This lid closes a quadcopter's tail housing and carries its antennas. Datum: aircraft centre, x forward, z up from the arm tops. The joint is at z = 20; the top deck's underside is at 38.

The housing's half outline runs (−91.5, 15.5), (−98, 15.5), (−102, 19.5), (−131, 19.5), (−135, 21.5), (−169, 21.5), walls 1.8 mm. Screw bosses for 2.9 mm tapping screws: (−148, ±13). Posts of 6.35 mm rise through at (−97.5, ±9.5).

Two 14 g antennas, 185 mm long, stand on 6.35 mm threaded sockets at (−110.5, ±13.5, 35), raked 25° back and splayed 19° outwards. A strip antenna, 3 mm thick and 8.1 high at its foot, rises backwards at 22° from (−128, 0, 27.5). A 5.5 mm rod antenna lies across the joint at x = −161. The battery lead's boot, 6.5 × 11.5 mm, exits upwards at x = −105.5; other leads enter from the front. Sun all day; 10,000 a year.

So many seats at fixed angles make this one moulding, in ASA because it stands sunlight. Walls are 1.8 mm, as on the housing.

The sockets need height and the rear does not. The front is therefore a hood up to z = 37.7, just under the deck, and behind it the lid drops to z = 25. The hood has a slanted flat for each antenna, square to its axis, so socket and nut seat fully. Those holes lie across the mould's opening direction. Drilling them afterwards, at 6.5 mm, avoids two angled slides.

The strip antenna stands in a slot between two upright cheeks 3.2 mm apart, and adhesive holds it. The rod antenna is clamped in half-round seats at the joint.

Two screws hold the lid, and four short tongues inside the housing wall place it. The roof has 6.6 mm holes for the posts and an opening for the boot. A gap in the front wall lets the other leads in.

The part in FreeCAD (millimetres):

```python
"""Antenna mount."""

import math
import FreeCAD as App
import Part
from FreeCAD import Vector

LOWER_T = 3
STANDOFF_H = 35
DECK = LOWER_T + STANDOFF_H
M3_CLEAR = 3.2
TAIL_POST = (-97.5, 9.5)
DRAFT, SHUT_OFF, WALL, FLOOR_R, POST_HOLE = 1, 3, 1.8, 0.9, 6.6
HOUSING_TOP = DECK - 0.3
TAIL_OUTLINE = [(-91.5, 0, 0), (-91.5, 15.5, 3.5), (-98, 15.5, 2), (-102, 19.5, 3.5), (-131, 19.5, 3), (-135, 21.5, 3.5), (-169, 21.5, 4), (-169, 0, 0)]
TAIL_SPLIT, LID_TOP, TAIL_DRAFT, TAIL_GAP = 20, 25, 1.5, 13
LID_SCREW = (-148, 13)
LID_BOSS_D = 6
LID_SPIGOT = 1.5
HOOD_END, HOOD_RAKE = -124, 15
SMA_AT = (-110.5, 13.5, 35)
ANTENNA_RAKE = 25
ANTENNA_SPLAY = 19
SMA_HOLE = 6.5
BOOT_X = -105.5
BOOT_L = 11.5
BOOT_W = 6.5
BAR_X = -161
BAR_D = 5.5
BLADE_ROOT = (-128, 27.5)
FLAT_W = 7.5
FLAT_T = 3
FORK_END, FORK_TOP = -152, 38


def both(point):
    return [(point[0], point[1]), (point[0], -point[1])]


def rounded(rows, by=0):
    """A wire through counter-clockwise rows of (x, y, corner radius), inset by an amount."""
    corners = []
    for before, (x, y, radius), after in zip(rows[-1:] + rows[:-1], rows, rows[1:] + rows[:1]):
        p = Vector(x, y, 0)
        a = (Vector(before[0], before[1], 0) - p).normalize()
        b = (Vector(after[0], after[1], 0) - p).normalize()
        middle = (a + b).normalize()
        half = a.getAngle(b) / 2
        shift = by if b.cross(a).z > 0 else -by  # an inward corner grows its radius
        p = p + middle * (shift / math.sin(half))
        if radius:
            radius -= shift
            leg = radius / math.tan(half)
            corners.append((p + a * leg, p + middle * (radius / math.sin(half) - radius), p + b * leg))
        else:
            corners.append((p,))
    edges = []
    for corner, following in zip(corners, corners[1:] + corners[:1]):
        if len(corner) > 1:
            edges.append(Part.Arc(*corner).toShape())
        edges.append(Part.LineSegment(corner[-1], following[0]).toShape())
    return Part.Wire(edges)


def symmetric(half):
    """The left half's rows and their mirror image; a row on the centre line without a radius is no corner."""
    return [r for r in half if r[1] or r[2]] + [(x, -y, r) for x, y, r in half[::-1] if y]


def drafted(rows, z0, z1, draft, by=0):
    """The outline, inset by an amount, laid at z0 and drawn to z1, narrowing on the way."""
    start = rounded(rows, by)
    end = rounded(rows, by + abs(z1 - z0) * math.tan(math.radians(draft)))
    start.translate(Vector(0, 0, z0))
    end.translate(Vector(0, 0, z1))
    return Part.makeLoft([start, end], True, True)


def drafted_disc(x, y, d, z0, z1, draft):
    height = abs(z1 - z0)
    end_r = d / 2 - height * math.tan(math.radians(draft))
    return Part.makeCone(d / 2, end_r, height, Vector(x, y, z0), Vector(0, 0, z1 - z0))


def oblong(x, y, length, width, r=0):
    return [(x + sx * length / 2, y + sy * width / 2, r) for sx, sy in ((1, 1), (-1, 1), (-1, -1), (1, -1))]


def sma_seat(side):
    """The face on which a video antenna stands; its z runs up the antenna."""
    x, y, z = SMA_AT
    turn = App.Rotation(Vector(0, 1, 0), -ANTENNA_RAKE) * App.Rotation(Vector(1, 0, 0), -side * ANTENNA_SPLAY)
    return App.Placement(Vector(x, side * y, z), turn)


def bar_seat():
    reach = TAIL_OUTLINE[-2][1] + 2
    return Part.makeCylinder(BAR_D / 2, 2 * reach, Vector(BAR_X, -reach, TAIL_SPLIT), Vector(0, 1, 0))


def tail_gap(z):
    """The way for the leads through the front wall, from the joint to z."""
    return drafted(oblong(TAIL_OUTLINE[0][0], 0, 5 * WALL, TAIL_GAP), TAIL_SPLIT, z, SHUT_OFF)


def mount_body(by=0):
    """A low lid, and in front a hood with a slanted face for each video antenna."""
    whole = drafted(symmetric(TAIL_OUTLINE), TAIL_SPLIT, HOUSING_TOP - by, TAIL_DRAFT, by)
    rake = math.radians(HOOD_RAKE)
    rear = drafted(oblong(HOOD_END - 40, 0, 80, 80), LID_TOP, HOUSING_TOP + 5, -HOOD_RAKE)
    rear.translate(Vector(by * (1 - math.sin(rake)) / math.cos(rake), 0, -by))
    body = whole.cut(rear)
    for side in (1, -1):
        facet = Part.makeBox(40, 40, 20, Vector(-20, -20, -by))
        body = body.cut(facet.transformed(sma_seat(side).toMatrix()))
    body = body.removeSplitter()
    if by:
        # the lid's outline, without its edge at the hood
        lid = [e for e in body.Edges
               if all(abs(v.Z - (LID_TOP - by)) < 1e-3 for v in e.Vertexes) and e.CenterOfMass.x < HOOD_END]
        body = body.makeFillet(FLOOR_R, lid)
    return body


def boot_section():
    return oblong(BOOT_X, 0, BOOT_W, BOOT_L, BOOT_W / 2 - 0.5)


def flat_slot():
    return drafted(oblong(BLADE_ROOT[0] - 3.5, 0, 12, FLAT_T + 0.1), LID_TOP - WALL, LID_TOP, -DRAFT)


def fork_cheek():
    """One cheek of the fork that holds the flat antenna."""
    rows = [(BLADE_ROOT[0] + 2, LID_TOP, 0), (BLADE_ROOT[0] + 1, LID_TOP + 5, 1), (FORK_END + 3, FORK_TOP + 1, 2), (FORK_END - 3, LID_TOP, 0)]
    profile = Part.Face(rounded(rows))
    profile.rotate(Vector(0, 0, 0), Vector(1, 0, 0), 90)
    profile.translate(Vector(0, -FLAT_W, 0))
    cheek = profile.extrude(Vector(0, 2 * FLAT_W, 0))
    return cheek.common(drafted(oblong(FORK_END, FLAT_T / 2 + 0.1 + WALL / 2, 80, WALL), LID_TOP, FORK_TOP + 2, 0.6))


def antenna_mount_moulding():
    mount = mount_body()
    for tool in (mount_body(WALL), tail_gap(HOUSING_TOP - 6), bar_seat(), flat_slot()):
        mount = mount.cut(tool)
    mount = mount.removeSplitter()

    fork = fork_cheek()
    added = [fork, fork.mirror(Vector(0, 0, 0), Vector(0, 1, 0))]
    holes = []
    for x, y in both(LID_SCREW):
        added.append(drafted_disc(x, y, LID_BOSS_D + 0.4, LID_TOP - WALL, TAIL_SPLIT, DRAFT))
        holes.append(drafted_disc(x, y, M3_CLEAR, LID_TOP, TAIL_SPLIT, -DRAFT))
    for x in (LID_SCREW[0] + 10, LID_SCREW[0] - 4):  # tongues that set it on the housing
        for side in (1, -1):
            added.append(drafted(oblong(x, side * (TAIL_OUTLINE[-2][1] - WALL - 0.8), 4, 1.3), TAIL_SPLIT, TAIL_SPLIT - LID_SPIGOT, 8))
            added.append(drafted(oblong(x, side * (TAIL_OUTLINE[-2][1] - WALL - 0.45), 4, 2), TAIL_SPLIT, LID_TOP - WALL + 0.5, -DRAFT))
    for shape in added:
        mount = mount.fuse(shape)
    mount = mount.removeSplitter()

    boot = Part.Face(rounded(boot_section()))
    boot.translate(Vector(0, 0, HOUSING_TOP - WALL))
    holes.append(boot.extrude(Vector(0, 0, WALL)))
    for x, y in both(TAIL_POST):
        holes.append(Part.makeCylinder(POST_HOLE / 2, WALL, Vector(x, y, HOUSING_TOP - WALL)))
    for hole in holes:
        mount = mount.cut(hole)
    return mount.removeSplitter()


mount = antenna_mount_moulding()
for side in (1, -1):
    hole = Part.makeCylinder(SMA_HOLE / 2, WALL + 0.2, Vector(0, 0, 0), Vector(0, 0, -1))
    mount = mount.cut(hole.transformed(sma_seat(side).toMatrix()))

result = mount.removeSplitter()
Part.show(result)
```
